At the front of a chiller, a soft upright tube fills the bath, shows its level and, bent down, empties it, and a rigid pipe must link the tank's bottom to that tube's elbow. All points lie at one height and are measured from the tank's axis: the pipe is welded into a 9.7 mm hole in the tank's 1.5 mm wall (85 mm outside radius), 57° forward of the rightward direction, and the elbow takes a 9.53 mm tube end in a compression joint, 70 mm to the right, with its mouth 249 mm and its seat 258 mm forward. On the way it passes an 18 mm hole in a sheet 120 to 122 mm forward, also 70 mm to the right; it carries water or water-glycol at -10 to +80 °C without pressure, and 1,500 are made a year.

The pipe must leave the tank and arrive at an elbow 70 mm off the tank's centre line. Run straight back at that offset, it would meet the round wall about 55° off square and need a long oval hole. So it leaves the wall radially, through a round hole with an even weld, and one 33° bend turns it straight forward.

It is 316 tube, 9.53 mm with a 0.9 mm wall, CNC bent, welded and passivated. 316 stands up to water and glycol, and the tube's plain end fits the compression joint directly.

The bend has a 40 mm radius and ends 0.4 mm before the sheet, so the pipe is straight where it goes through, with 4 mm free all round. A larger radius would still be turning in the hole.

At the elbow the pipe enters 8 mm and stops 1 mm short of the seat, which takes up welding error. At the tank it passes just through the wall. The whole pipe lies level, so it has no hump to trap air and upset the level reading.

CAD program (CadQuery, mm):

```python
"""Drain pipe."""

import cadquery as cq
from math import cos, radians, sin, tan

TUBE_X = 70
ELBOW_SEAT = 12
TANK_Y = 270
TANK_R = 85
DRAIN_ANGLE = 303
STUB_D = 9.53
WALL = 0.9
BEND_R = 40


def polar(r, angle):
    return r * cos(radians(angle)), r * sin(radians(angle))


DRAIN_BEND = polar(TUBE_X / cos(radians(DRAIN_ANGLE)), DRAIN_ANGLE)
SETBACK = BEND_R * tan(radians(DRAIN_ANGLE - 270) / 2)  # from the corner to the ends of the bend

start = polar(TANK_R - 3, DRAIN_ANGLE)
path = (
    cq.Workplane("XY")
    .moveTo(*start)
    .lineTo(*polar(TUBE_X / cos(radians(DRAIN_ANGLE)) - SETBACK, DRAIN_ANGLE))
    .tangentArcPoint((TUBE_X, DRAIN_BEND[1] - SETBACK), relative=False)
    .lineTo(TUBE_X, ELBOW_SEAT + 1 - TANK_Y)
    .wire()
)

result = (
    cq.Workplane(cq.Plane(origin=(*start, 0), xDir=(0, 0, 1), normal=(*polar(1, DRAIN_ANGLE), 0)))
    .circle(STUB_D / 2)
    .circle(STUB_D / 2 - WALL)
    .sweep(path)
)
```
